We need a small cushion that takes up slack in two places of a solar toy robot. In the first, it sits between the flat end of a motor and a wall 1.5 mm away, and keeps the motor pressed forward. Two solder tags stand out of that end, with their inner faces 5.65 mm from the motor's centre, and the cushion must stay clear of them. In the second, it sits between the back of a solar panel and a round stand 6 mm across, 1.4 mm away, and lifts the panel against its frame. Both gaps can vary by a few tenths. A child places it by hand, without glue, and it must not fall off during assembly. The toy is used dry, in full sun. One kit holds two, so 400,000 a year.

Both gaps vary more than a rigid shim could follow, so the part is soft foam. It stays squeezed for years in the sun's heat, where common polyethylene foam would stay flat, so it is microcellular polyurethane that loses at most a fifth of its squeeze at 70 °C. One size serves both places.

- **Thickness:** 2 mm. It is squeezed by 0.5 mm behind the motor and by 0.6 mm under the panel, a quarter to a third of its height. It still presses if a gap grows by 0.3 mm: behind the motor, the foam's set takes 0.1 mm, and 0.5 − 0.1 − 0.3 = 0.1 mm of squeeze is left.
- **Diameter:** 8 mm. It covers the 6 mm stand with 1 mm to spare all round, so the child need not centre it exactly. Its edge stays 5.65 − 4 = 1.65 mm from the motor's tags.
- **Shape:** a plain disc has no wrong way round.

It is cut on a steel-rule die from self-adhesive strip, so it stays where it is placed and needs no separate glue.

CAD program (CadQuery, mm):

```python
"""Pad."""

import cadquery as cq

PAD_D, PAD_T = 8, 2

result = cq.Workplane("XY").circle(PAD_D / 2).extrude(PAD_T)
```
